This plate carries the customer's tool on a small guided air cylinder. Its underside is z = 0; x and y start at the cylinder axis.

From below come the piston rod, 11.2 mm across at its end with an M6 thread 12.5 mm deep, and two 8 mm guide rods at (16, 16) and (-16, -16). The guide rods have M4 studs 9.7 mm long, for slotted round nuts 8 x 3.5 mm. An M6 x 16 hexagon screw, head 4 mm, on a 12 x 1.6 mm washer holds the piston rod. Nothing may stand above the tool face.

The tool face needs a 17 H9 centring recess, M5 threads at (9.9, 9.9) and (-9.9, -9.9), and 5 H8 dowel holes on the other diagonal. Customers also reach M6 threads below, at (16, -16) and (-16, 16).

Switches slide past on three sides, +x, -x and +y, in slots 9 mm apart, 6.7 mm wide, floor 20 mm out. Loads: 2.5 kN along the axis when the piston strikes a stop, 65 N sideways, 1 N m. Stay within 60 mm square and 15 mm thick. 5,000 a year.

The switch slots run straight through, so the plate is a slice of extruded 6063-T6 profile, 49.5 mm square. It is faced, drilled, bored, reamed, tapped and anodised.

Its 10 mm thickness covers the studs, which end 0.3 mm under the tool face. The nuts sit in 8.5 mm seats, 4 mm deep, and lie 0.5 mm under it. The centring recess doubles as the well for the centre screw: at 6.5 mm deep, it puts the head 0.9 mm below the face. The 3.5 mm floor leaves 10.9 mm of screw in the rod. In a blow its shear round the rod's end is 2,500 / (π x 11.2 x 3.5) = 20 MPa.

Stud holes of 4.2 mm give each guide rod 0.1 mm all round, so it can line up with its bearing before the nut is tightened.

The 9 mm access holes pass M6 studs. Larger ones would thin the 1.6 mm wall to the dowel holes.

CAD program (CadQuery, mm):

```python
"""Yoke plate."""

import cadquery as cq

PLATE_W = 49.5
PLATE_T = 10
PLATE_R = 8.5
PROFILE_R = 0.3
TUMBLED_R = 0.2  # the edges of the end faces
EDGE = 0.3
SLOT_SIDES = (-90, 0, 90)
SLOT_PITCH = 9
SLOT_FLOOR = 20
SLOT_W = 6.7
SLOT_H = 3.5
SLOT_MOUTH = 5.4
CORNER_SQUARE = 32
CORNER = CORNER_SQUARE / 2
SCREW_CORNERS = [(CORNER, -CORNER), (-CORNER, CORNER)]
GUIDE_CORNERS = [(-CORNER, -CORNER), (CORNER, CORNER)]
RECESS_D, RECESS_DEPTH, RECESS_EDGE = 17, 6.5, 0.5
CENTRE_HOLE = 6.6
TOOL_SQUARE = 19.8
TOOL = TOOL_SQUARE / 2
DOWEL_HOLES = [(TOOL, -TOOL), (-TOOL, TOOL)]
TAPPED_HOLES = [(-TOOL, -TOOL), (TOOL, TOOL)]
DOWEL_D = 5
M5 = 5
ACCESS_D = 9
NUT_SEAT_D = 8.5  # for a slotted round nut DIN 546 M4, which a forked driver turns
NUT_SEAT_DEPTH = 4
STUD_HOLE = 4.2
PLATE_EDGE = 0.15


def profile(width, radius, length):
    """A rounded square with six T-slots, extruded from z = 0 to length."""
    slots = (
        cq.Workplane("XY", origin=(0, SLOT_FLOOR, 0))
        .rarray(SLOT_PITCH, 1, 2, 1)
        .box(SLOT_W, SLOT_H, length, centered=(True, False, False))
        .rarray(SLOT_PITCH, 1, 2, 1)
        .box(SLOT_MOUTH, width / 2, length, centered=(True, False, False))
    )
    section = (
        cq.Workplane("XY")
        .box(width, width, length, centered=(True, True, False))
        .edges("|Z")
        .fillet(radius)
    )
    for side in SLOT_SIDES:
        section = section.cut(slots.rotate((0, 0, 0), (0, 0, 1), side))
    return (
        section.edges("|Z")
        .filter(lambda e: min(abs(e.Center().x), abs(e.Center().y)) < SLOT_PITCH)
        .fillet(PROFILE_R)
    )


def turned(points):
    """A solid of revolution about z, from its (radius, z) outline."""
    return cq.Workplane("XZ").polyline(points).close().revolve(360, (0, 0, 0), (0, 1, 0))


def through_hole(d, length, edge_below, edge_above):
    """A hole from z = 0 to length, with a chamfer at each mouth that has one."""
    r = d / 2
    below = [(r + edge_below, 0), (r, edge_below)] if edge_below else [(r, 0)]
    above = [(r, length - edge_above), (r + edge_above, length)] if edge_above else [(r, length)]
    return turned([(0, 0), *below, *above, (0, length)])


recess = through_hole(RECESS_D, RECESS_DEPTH, 0, RECESS_EDGE)
nut_seat = through_hole(NUT_SEAT_D, NUT_SEAT_DEPTH, 0, PLATE_EDGE)
plain = [([(0, 0)], through_hole(CENTRE_HOLE, PLATE_T, PLATE_EDGE, 0)),
         (GUIDE_CORNERS, through_hole(STUD_HOLE, PLATE_T, RECESS_EDGE, 0)),
         (SCREW_CORNERS, through_hole(ACCESS_D, PLATE_T, PLATE_EDGE, PLATE_EDGE)),
         (DOWEL_HOLES, through_hole(DOWEL_D, PLATE_T, PLATE_EDGE, PLATE_EDGE)),
         (TAPPED_HOLES, through_hole(M5, PLATE_T, EDGE, EDGE))]

plate = profile(PLATE_W, PLATE_R, PLATE_T).faces("<Z or >Z").edges().fillet(TUMBLED_R)
plate = plate.cut(recess.translate((0, 0, PLATE_T - RECESS_DEPTH)))
for x, y in GUIDE_CORNERS:
    plate = plate.cut(nut_seat.translate((x, y, PLATE_T - NUT_SEAT_DEPTH)))
for places, hole in plain:
    for x, y in places:
        plate = plate.cut(hole.translate((x, y, 0)))

result = plate
```
